An indoor robot looks ahead with an ultrasonic sensor that stands on its equipment deck. This part holds the sensor at the front.

Datum: deck's top face, robot's mid-plane, and distance forward of the robot's axis.

- Sensor: M16 × 1 barrel, 26 mm long behind a shoulder 21 mm across, with a nut 19 mm across flats and 4 mm thick. It looks straight ahead, 23 mm above the deck on the mid-plane.
- Deck: M3 threads 70 mm either side, 187 mm forward. A slot 25 × 3 mm lies on the mid-plane, 199 mm forward.
- Two screw heads, 9.5 mm across, stand on the deck 51.5 mm either side, 207 mm forward.
- Equipment cases begin 173 mm forward and must not be touched. The sensor's lead runs back between two of them, which stand 4.5 mm to the left and 19 mm to the right of the mid-plane.
- A light ring hangs 53 mm above the deck.
- Load: the sensor's 13 g and a tug on its lead.

Yearly need: two.

The place is tight from both sides. The sensor reaches 26 mm back and must stop before the cases at 173 mm, so its shoulder can't sit less than 199 mm forward. The screw heads begin at 202 mm. I put the front face at 200 mm.

The load is small, so 2 mm 5052 sheet will do, laser-cut and bent, with no coating. A low rail, 220 mm wide and 14 mm high, runs behind the screw heads and joins two feet. Each foot is 95 mm wide and has a 3.6 mm hole, wide enough for the bend's tolerance.

A tongue 24 mm wide rises from the middle to 41 mm, with a 16.3 mm hole for the barrel; the nut is 22 mm over its corners. The tongue also runs down through the deck's slot, to 37 mm below the top face. Gaps of 3 mm part it from the feet, so that these can be bent while it stays flat.

The part in CadQuery (millimetres):

```python
"""Sonar rail. A rail on two feet; its tongue carries the front sonar, and runs on down through a slot in the deck.

x runs across from the mid-plane, y up from the deck's top face, and z forward from the sheet's rear face, 198 mm forward of the robot's axis.
"""

import math
import cadquery as cq

PLATE = 3
SHEET = 2
WIDE = {3: 3.6, 4: 4.8}  # clearance holes, coarse series of ISO 273, for bent pieces
DECK_Z = 234
SONAR_D = 16
SONAR_Z = 260
SONAR_TONGUE = 24
RAIL = (220, 14)
TONGUE_FOOT = 200
TONGUE_TOP = 278
RAIL_RELIEF = 3
DECK_TOP = DECK_Z + PLATE
ONWARD = (True, False, False)


def bend_radius(t):
    return 4 if t == PLATE else t


def flange(middle, width, length, t, corner=3):
    """A bend down from the rail's lower edge and a straight flange with round corners."""
    r = bend_radius(t)
    start = r + t
    c = math.sqrt(0.5)
    return (
        cq.Workplane("YZ", origin=(middle - width / 2, 0, 0))
        .moveTo(start, t)
        .threePointArc((start - start * c, -r + start * c), (0, -r))
        .lineTo(0, -r - length)
        .lineTo(t, -r - length)
        .lineTo(t, -r)
        .threePointArc((start - r * c, -r + r * c), (start, 0))
        .close()
        .extrude(width)
        .faces("<Z")
        .edges("|Y")
        .fillet(corner)
    )


SHEET_BEND = SHEET + bend_radius(SHEET)  # from a flange's outer face to the start of its bend
RAIL_FEET = [(-70, 9), (70, 9)]
SONAR_HOLE = (0, SONAR_Z - DECK_TOP, SONAR_D + 0.3)

foot = (RAIL[0] - SONAR_TONGUE) / 2 - RAIL_RELIEF

tongue = cq.Workplane("XY", origin=(0, TONGUE_FOOT - DECK_TOP, 0)).box(
    SONAR_TONGUE, TONGUE_TOP - TONGUE_FOOT, SHEET, centered=ONWARD
)
part = (
    cq.Workplane("XY", origin=(0, SHEET_BEND, 0))
    .box(RAIL[0], RAIL[1] - SHEET_BEND, SHEET, centered=ONWARD)
    .union(tongue)
    .edges("|Z")
    .filter(lambda e: abs(e.Center().y - SHEET_BEND) > 1)
    .fillet(2)
)
part = part.cut(
    cq.Workplane("XY").center(*SONAR_HOLE[:2]).circle(SONAR_HOLE[2] / 2).extrude(SHEET)
)

for x, y in RAIL_FEET:
    middle = math.copysign((RAIL[0] - foot) / 2, x)
    hole = (
        cq.Workplane("XZ", origin=(x, 0, -bend_radius(SHEET) - y))
        .circle(WIDE[3] / 2)
        .extrude(-SHEET)
    )
    part = part.union(flange(middle, foot, y + 7, SHEET).cut(hole))

result = part
```
